- Stand-off that carries a hose or cable clip on an aluminium robot arm.
- Below: a flat boss with an M8 thread, 17 mm deep.
- Above: the clip's 4 mm foot, on some posts with a 4 mm steel rail under it, held by an M6 screw that reaches 8 mm into the post.
- The clip's foot must be at least 20 mm above the boss, so that a sagging hose stays off the casting.
- Load: about 50 N sideways from the hose, 42 mm above the boss.
- Coolant splashes.
- Four on each robot, 1,600 a year.

At 1,600 a year this should come off a bar lathe complete, so I use free-cutting steel and zinc-plate it against the coolant. The body is 16 mm across and 24 mm high, which gives the hose its 20 mm with some to spare.

An M8 stud 15 mm long goes into the boss without reaching the bottom of the thread. A relief groove at its root lets the shoulder seat flat. If the groove carried the load alone, 50 N at 42 mm would give about 100 MPa on its 6 mm core. Once the shoulder is clamped, it takes most of it.

The top has an M6 thread 13 mm deep, more than the screw needs with or without the rail. No spanner could hold a plain round post to clamp the shoulder, and threadlocker only keeps tight what has been tightened. So this one has two flats 13 mm apart, from 8 to 16 mm above the boss, milled on the same lathe. They leave 3.5 mm of steel beside the M6 thread. It still relies on threadlocker to stay tight.

The part in CadQuery (millimetres):

```python
"""Clip post."""

import math
import cadquery as cq

PITCH = {6: 1, 8: 1.25}  # ISO 261 coarse
LEAD_IN = 0.5

CLIP_POST_HEIGHT = 24
POST_FLATS, POST_FLATS_Z = 13, (8, 16)  # across the two flats, by which a spanner clamps the shoulder; their ends


def relief(d):
    """The groove at a thread's shoulder, two pitches wide."""
    return cq.Workplane("XY").circle(d / 2 + 0.5).circle(d / 2 - 0.8 * PITCH[d]).extrude(-2 * PITCH[d])


def tapped_hole(d, depth, level):
    """A tapped hole down from level, with its core drilled two pitches deeper."""
    r, core, end = d / 2, (d - PITCH[d]) / 2, depth + 2 * PITCH[d]
    return (
        cq.Workplane("XZ", origin=(0, 0, level))
        .polyline([
            (0, 0), (r, 0), (r, -depth), (core, -depth), (core, -end),
            (0, -end - core * math.tan(math.radians(20))),
        ])
        .close()
        .revolve(360, (0, 0, 0), (0, 1, 0))
    )


def make_clip_post():
    """The turned post, with two flats for a spanner."""
    shank = (
        cq.Workplane("XY")
        .circle(8 / 2)
        .extrude(-15)
        .faces("<Z").edges().chamfer(LEAD_IN)
        .cut(relief(8))
    )
    flats = (
        cq.Workplane("XY", origin=(0, 0, POST_FLATS_Z[0]))
        .pushPoints([(s * (POST_FLATS + 5) / 2, 0) for s in (-1, 1)])
        .rect(5, 20)
        .extrude(POST_FLATS_Z[1] - POST_FLATS_Z[0])
    )
    return (
        cq.Workplane("XY")
        .circle(16 / 2)
        .extrude(CLIP_POST_HEIGHT)
        .edges("%CIRCLE").chamfer(LEAD_IN)
        .union(shank)
        .cut(tapped_hole(6, 13, CLIP_POST_HEIGHT))
        .cut(flats)
    )


result = make_clip_post()
```
